Please design the piece that keeps sliding carriers in line and stops them lifting. Four go in each machine, two end to end on each side: 100 a year.

Datum: the carriers' running plane, at a carrier's edge, middle of the guide.

The carriers are aluminium, 118 mm long and 12 mm thick, and move at up to 1.2 m/s without oil. Their top edge has a step 3 mm wide that starts 8 mm up. Nests may overhang the edge above 12 mm. The wall stands 22 mm behind the edge.

Seven M4 threads lie below the running plane, 10.8 mm behind the edge and 110 mm apart about the middle. Guide centres are 762 mm apart.

At the outer end carriers arrive from a pulley or leave over one, and beyond 309 mm from the middle their front ends still come down from above, or their tails rise. Side force reaches 120 N. Play must be adjustable to under 0.1 mm a side.

Acetal runs dry against aluminium, and at 100 a year it is routed from plate: first the outline and holes lying flat, then the guiding face and lip on edge.

The body is 758 x 21.5 x 11 mm. That leaves 4 mm between neighbours, about 0.5 mm to the wall for adjustment, and 1 mm under an overhanging nest.

A lip reaches 2.5 mm over the carrier's step, with its underside at 8.2 mm, so a carrier can lift only about 0.2 mm. The lip is 680 mm long. Its outer end lies 309 mm from the middle, where the carriers' ends begin to swing.

Its inner end runs on to 371 mm from the middle, where the body begins to fall back. If it ended at 309 mm too, the lips would stop 144 mm apart at the joint between two guides, and a carrier midway would be under neither, with only its belts to hold it down. At 371 mm the lips end 20 mm apart, and a carrier midway has 29 mm at each end under their full depth.

The body's ends fall back 2 mm over 8 mm, and the lip's ends rise 1.8 mm over 20 mm, to lead carriers in. As the lip runs further at the inner end, the guide takes a left and a right hand, two of each in a machine. The program draws the hand whose inner end lies at -x; the other is its mirror image.

The screw holes are 5.2 mm for M4, which gives 0.6 mm toward the carriers to set the play, and 0.45 mm away from them, where the wall stops the guide. The heads sink below the top.

CAD program (CadQuery, mm):

```python
"""Side guide. z = 0 is the running plane; y = 0 is the line of the screws, 10.8 mm behind a carrier's edge, and the carriers run on the -y side.
The inner end, at the joint between two guides, lies at -x; the other hand is the mirror image."""

import cadquery as cq

SHAFT_X = 750
CARRIER_PITCH = 120
GUIDE_LIP = (2.5, 8.2)
SIDE_GUIDE = (758, 21.5, 11)
SIDE_GUIDE_X = 381
SIDE_GUIDE_SCREWS = range(-330, 331, 110)
GUIDE_HOLE = (5.2, 9)
GUIDE_GRIP = 6.5
SIDE_RAMP = (2, 8)
LIP_OUTER = SHAFT_X - CARRIER_PITCH / 2 - SIDE_GUIDE_X  # the lip ends where a carrier's tail rises on the pulley
LIP_INNER = SIDE_GUIDE[0] / 2 - SIDE_RAMP[1]  # it runs on to the body's ramp, to hold carriers down across the joint
LIP_RAMP = (1.8, 20)


def make_side_guide():
    (length, w, h), (reach, under), (hole, head) = SIDE_GUIDE, GUIDE_LIP, GUIDE_HOLE
    end = [(length / 2 - SIDE_RAMP[1], -w / 2), (length / 2, SIDE_RAMP[0] - w / 2), (length / 2, w / 2)]
    lip = lambda x: [(x - LIP_RAMP[1], under), (x, under + LIP_RAMP[0]), (x, h)]

    body = cq.Workplane("XY").polyline(end + [(-x, y) for x, y in end[::-1]]).close().extrude(h)
    rail = (
        cq.Workplane("XZ", origin=(0, -w / 2, 0))
        .polyline(lip(LIP_OUTER) + [(-x, z) for x, z in lip(LIP_INNER)[::-1]])
        .close()
        .extrude(reach)
    )
    return (
        body.union(rail)
        .faces(">Z")
        .workplane(origin=(0, 0, h))
        .pushPoints([(x, 0) for x in SIDE_GUIDE_SCREWS])
        .cboreHole(hole, head, h - GUIDE_GRIP)
    )


result = make_side_guide()
```
